- Sweeps a cat's lure round under a slotted cover.
- Datum: the turning axis and the flat underside of the driving ring's lug.
- Lug: ends at 56 mm radius, with 2.1 mm pilots at 43.5 and 51.5 mm and side lips 14.3 mm apart, 1.3 mm deep. The ring itself reaches 38 mm.
- Lure, at 126 mm radius: a 5.5 mm shank going 7 mm down from the datum. Its key is 1.4 mm wide, 0.9 mm high and 4 mm long, and points 105° round from the arm's outward direction. A 2.6 × 8 mm screw enters from below.
- Below: ribs and a wall up to −6.5 mm, out to 119.2 mm radius; beyond them a smooth floor at −24.5 mm, free out to 134 mm radius but for one 5.6 mm hole at 126 mm radius, through which the lure's screw and its driver pass.
- Above: cover edges from 6.9 mm, and the hideouts' feet from 5.9 mm at about 80 mm radius. Inside the three hideouts the cover is open, to about 41 mm from their middles, which lie at 120 mm radius.
- Paws press the lure down hard, pull it up with 6.4 N, or hold it against 1.1 N of drive.
- 30,000 a year.

A stiff arm would pass a paw's weight into the ring's bearing, so this one gives way. It is a nylon blade 3 mm thick, tapering from 14 to 10 mm wide. A leg at the tip, 9 mm across with a rounded end, stops 3 mm above the floor. Pressed down, the blade bends 3 mm and the leg slides on the floor as a skid. Over the 70 mm beyond the lug, strain is about 3 × 3 × 1.5 / 70² = 0.3%. Pulled up between the hideouts, the tip meets the cover after about 7 mm, at 0.6%. Inside a hideout no cover stops it, and the blade carries the whole 6.4 N: 6.4 × 70 / (14 × 3² / 6) = 21 MPa at the lug's end. Moist nylon, with a modulus of about 1000 MPa, then strains 2% and lets the tip rise about 25 mm. It yields only at about 40 MPa, so the blade springs back.

The blade's underside at −3 mm passes 3.5 mm over the ribs, and the leg runs outside the wall.

The leg is hollow. From above, a keyed socket takes the lure one way round only; from below, a well takes the screw and its driver. Mould pins from both sides meet there, so no slide is needed. The straight 14 mm root fits between the lug's lips.

The part in CadQuery (millimetres):

```python
"""Arm. It runs along +x from the turning axis; the brief's datum, the lug's underside, is at z = 28.5."""

from math import radians, tan
import cadquery as cq

WALL = 2  # outer walls
DRAFT = 1
FINE_DRAFT = 0.6
PLAY = 0.3  # between mouldings that run on each other
FIT = 0.15  # round a pilot
LEAD_IN = 0.4
CLEAR_D = 2.9
HEAD_ROOM_D = 5.6
HEAD_SEAT = 1.8
UNDER_Z = 2
FLOOR_Z = UNDER_Z + WALL
TRACK_R = 126
RAIL_Z = 28.5
LUG_END = 56
ARM_SCREWS = [(43.5, 0), (51.5, 0)]
ARM_Z, ARM_TOP, ARM_SEAT = RAIL_Z - 3, RAIL_Z, 2.5
ARM_START, ARM_ROOT_W, ARM_TIP_W = 39, 14, 10
SKID_D, SKID_EDGE, SKID_Z = 9, 0.9, FLOOR_Z + 3  # a paw on the lure sets it down on the tray's smooth floor
SHANK_D, SHANK_Z, SHANK_FIT, SHANK_KEY = 5.5, ARM_TOP - 7, 0.08, (1.4, 0.9, 4)  # the key's width, height and length
TRAIL = 105  # degrees from the arm to the tuft


def lean(height, draft=DRAFT):
    """How far a drafted face leans over its height."""
    return abs(height) * tan(radians(draft))


def cone(d, tip_z, root_z, draft=DRAFT):
    """A boss or cored hole: d across at the tip, and wider toward the root."""
    root_r = d / 2 + lean(tip_z - root_z, draft)
    return (
        cq.Workplane("XZ")
        .polyline([(0, tip_z), (d / 2, tip_z), (root_r, root_z), (0, root_z)])
        .close()
        .revolve(360, (0, 0), (0, 1))
    )


def lead_in(d, mouth_z, way, size=LEAD_IN):
    """A chamfer at the mouth of a hole that runs up (way 1) or down (-1)."""
    return cone(d - size, mouth_z + way * 1.5 * size, mouth_z, 45)


root, tip = ARM_ROOT_W / 2, ARM_TIP_W / 2

# A springy blade, with recesses for its screws' heads
arm = (
    cq.Workplane("XY", origin=(0, 0, ARM_Z))
    .moveTo(TRACK_R, tip)
    .lineTo(LUG_END, root)
    .lineTo(ARM_START, root)
    .lineTo(ARM_START, -root)
    .lineTo(LUG_END, -root)
    .lineTo(TRACK_R, -tip)
    .threePointArc((TRACK_R + tip, 0), (TRACK_R, tip))
    .close()
    .extrude(ARM_TOP - ARM_Z)
    .pushPoints(ARM_SCREWS)
    .circle(HEAD_ROOM_D / 2)
    .cutBlind(ARM_TOP - ARM_SEAT - ARM_Z)
    .pushPoints(ARM_SCREWS)
    .circle(CLEAR_D / 2)
    .cutBlind(ARM_TOP - ARM_Z)
)

# A hollow leg at its tip: the lure's screw goes in from below, and the rounded end is the skid
bore_top = SHANK_Z - HEAD_SEAT
leg = (
    cone(SKID_D, SKID_Z, ARM_Z)
    .faces("<Z")
    .edges()
    .fillet(SKID_EDGE)
    .cut(cone(HEAD_ROOM_D, bore_top, SKID_Z, FINE_DRAFT))
    .cut(lead_in(HEAD_ROOM_D + 2 * lean(bore_top - SKID_Z, FINE_DRAFT), SKID_Z, 1, 0.3))
)

# Its socket takes the lure's shank one way round only
key_w, key_h, key_l = SHANK_KEY
key_depth = key_l + PLAY
grow = lean(key_depth, FINE_DRAFT)
key = (
    cq.Workplane(cq.Plane(origin=(SHANK_D / 2, 0, ARM_TOP), xDir=(1, 0, 0), normal=(0, 0, -1)))
    .rect(2 * (key_h + FIT) + 2 * grow, key_w + 2 * SHANK_FIT + 2 * grow)
    .extrude(key_depth, taper=FINE_DRAFT)
)
way = (
    cone(SHANK_D + 2 * SHANK_FIT, SHANK_Z, ARM_TOP, FINE_DRAFT)
    .union(cone(SHANK_D, ARM_TOP - 2 * LEAD_IN, ARM_TOP, 45))
    .union(cone(CLEAR_D, bore_top, SHANK_Z, 0))
    .union(key)
)

result = arm.union(leg.translate((TRACK_R, 0, 0))).cut(
    way.rotate((0, 0, 0), (0, 0, 1), TRAIL).translate((TRACK_R, 0, 0))
)
```
